A bevel gear and a spur pinion in a robot's wrist must turn as one, at up to 3,100 rpm with 16 N m, and this short piece joins them. Counted outward from the point where the bevel gears' axes meet, the bevel gear has a Ø30 bore from 34 to 54 mm and a 1 mm shim behind it, two 20x42x12 ball bearings lie at 59 to 71 and 102 to 114 with a loose spacer between their inner rings, and the pinion, of 36 mm pitch diameter, has a Ø20 bore from 114 to 133; both gears have 5 mm keyways. It runs in fluid grease inside a bore of Ø46 up to 58 mm, a cover's inside lies at 142 mm, and the yearly need is 1,500.

Everything on the outer side has a Ø20 bore, so one ground Ø20 seat runs from 59 mm to the end and takes bearings, spacer and pinion in turn. A retaining ring in a groove at 133 mm keeps the pinion on. The shaft ends at 137, short of the cover.

The bevel gear gets a Ø30 seat, pressed, against a Ø38 collar 2 mm thick that backs its shim. A Ø25 step between collar and bearing touches the inner ring only. The collar clears the Ø46 bore by 4 mm all round.

I turn it from 42CrMo4. The pinion's teeth push with 16 / 0.018 = 890 N, 18 mm outside the last bearing's middle, which bends the Ø20 by some 20 MPa; torsion adds 10. Both keyseats, 14 long, are cut on the same side.

CAD program (CadQuery, mm):

```python
"""A5 cross shaft."""

import cadquery as cq

LEAD_IN = 0.5
PRESS = 0.03
SMALL_FIT = 0.011  # m5 on a shaft, M6 in a housing: for a ring that turns against its load
KEY_AT = {"large bevel": 44.5, "gear": 123.5}
GEAR_LANE = (119, 133)
AXLE_END = 137
CLIP_GROOVE = (19, GEAR_LANE[1], GEAR_LANE[1] + 1.3)
CROSS_BEARING = 59


def key_shape(d, z, width=5, height=5, sunk=3, length=14):
    """A parallel key on the +X side of a shaft of diameter d; sunk is the depth of its seat."""
    floor = d / 2 - sunk
    return cq.Workplane("YZ", origin=(floor, 0, z)).slot2D(length, width, 90).extrude(height)


seat_r = (30 + PRESS) / 2
axle_r = (20 + SMALL_FIT) / 2

shaft = (
    cq.Workplane("XZ")
    .polyline([
        (0, 35),
        (seat_r - LEAD_IN, 35), (seat_r, 35 + LEAD_IN), (seat_r, 55),
        (19 - LEAD_IN, 55), (19, 55 + LEAD_IN), (19, 57 - LEAD_IN), (19 - LEAD_IN, 57),
        (12.5, 57), (12.5, CROSS_BEARING - LEAD_IN), (12.5 - LEAD_IN, CROSS_BEARING),
        (axle_r, CROSS_BEARING), (axle_r, AXLE_END - LEAD_IN), (axle_r - LEAD_IN, AXLE_END),
        (0, AXLE_END),
    ])
    .close()
    .revolve(360, (0, 0, 0), (0, 1, 0))
)

groove_d, groove_start, groove_end = CLIP_GROOVE
groove = (
    cq.Workplane("XY", origin=(0, 0, groove_start))
    .circle(groove_d)
    .circle(groove_d / 2)
    .extrude(groove_end - groove_start)
)

result = (
    shaft
    .cut(groove)
    .cut(key_shape(30, KEY_AT["large bevel"]))
    .cut(key_shape(20, KEY_AT["gear"]))
)
```
